Please design the spindle that passes a motor's torque to the lifting nut of a variable capacitor. Zero is the top of the thrust bearing that carries it; plus is up, towards the motor.

- Bearing: 6 × 14 × 5 mm, in a recess 14.05 mm across. A plastic cover with a 7 mm bore begins at +1.5 mm and keeps the spindle in.
- Housing roof: from −5 to −7 mm, with a 6.6 mm hole.
- Nut: bronze, M6 × 1, 11 mm long. Its upper end travels between −7 and −32 mm.
- Coupling hub: 13 mm across with a 6.35 mm bore, from +16.5 to +23.3 mm. Its M4 set screw, 4 mm long, sits at +19.7 mm and may not stick out.

The nut pulls down with up to 350 N. Lifting takes 0.22 Nm; the motor can give 0.4 Nm. For oiling, the spindle must wind out upward once coupling and cover are off. It works in air at about 110 °C, for 100,000 sweeps. We make 1,500 capacitors a year, each with one.

Pull and torque meet in one slim bar, so I look at its thinnest place first. That is the 4.6 mm relief above the thread: 350 N / 16.6 mm² = 21 MPa in tension, and about 12 MPa in shear from 0.22 Nm. Stainless 303 carries that easily, even 1.8 times over if the motor stalls at 0.4 Nm. It cuts cleanly and doesn't rust when the oil runs low.

The relief lets the threading tool run out. It lies within the housing's roof, just above the nut's highest position. The thread ends at −44 mm, 1 mm below the nut at home, so all 11 mm of nut stay engaged over the whole stroke.

A 13.5 mm collar, turned in one with the spindle, rests on the bearing. It is 1.2 mm thick and leaves 0.3 mm of play under the cover. Nothing below it is thicker than 5.98 mm, so the spindle winds out upward.

The upper shaft is 6.33 mm for the coupling. Its milled flat lies 2.5 mm from the axis, which brings the 4 mm set screw flush with the hub.

The part in build123d (millimetres):

```python
"""Lead screw."""

from build123d import *

UP = (Align.CENTER, Align.CENTER, Align.MIN)
DOWN = (Align.CENTER, Align.CENTER, Align.MAX)
EDGE = 0.3  # edge break
THREAD_D = 6
BEARING_H = 5
SHOULDER_D = 13.5
SHOULDER_T = 1.2
SCREW_L, RELIEF_D, RELIEF_L = 44, 4.6, 2
SHAFT_D, SHAFT_PLAY, SHAFT_L, FLAT_L, FLAT_X = 6.35, 0.02, 23, 11, 2.5  # quarter-inch shaft
JOURNAL_D = THREAD_D - SHAFT_PLAY


def rims(part, z, *diameters):
    """The circular edges of those diameters at height z."""
    return [e for e in part.edges().filter_by(GeomType.CIRCLE)
            if abs(e.arc_center.Z - z) < 0.001 and any(abs(2 * e.radius - d) < 0.001 for d in diameters)]


with BuildPart() as p:
    Cylinder(SHOULDER_D / 2, SHOULDER_T, align=UP)
    Cylinder((SHAFT_D - SHAFT_PLAY) / 2, SHAFT_L, align=UP)
    Cylinder(JOURNAL_D / 2, SCREW_L, align=DOWN)
    chamfer(rims(p, SHAFT_L, SHAFT_D - SHAFT_PLAY), EDGE)
    chamfer(rims(p, -SCREW_L, JOURNAL_D), (JOURNAL_D - RELIEF_D) / 2)
    with BuildSketch(Plane.XY.offset(-BEARING_H)):  # thread relief
        Circle(THREAD_D)
        Circle(RELIEF_D / 2, mode=Mode.SUBTRACT)
    extrude(amount=-RELIEF_L, mode=Mode.SUBTRACT)
    with Locations((FLAT_X, 0, SHAFT_L)):  # flat for the set screw
        Box(SHAFT_D, SHAFT_D, FLAT_L, align=(Align.MIN, Align.CENTER, Align.MAX), mode=Mode.SUBTRACT)

result = p.part
```
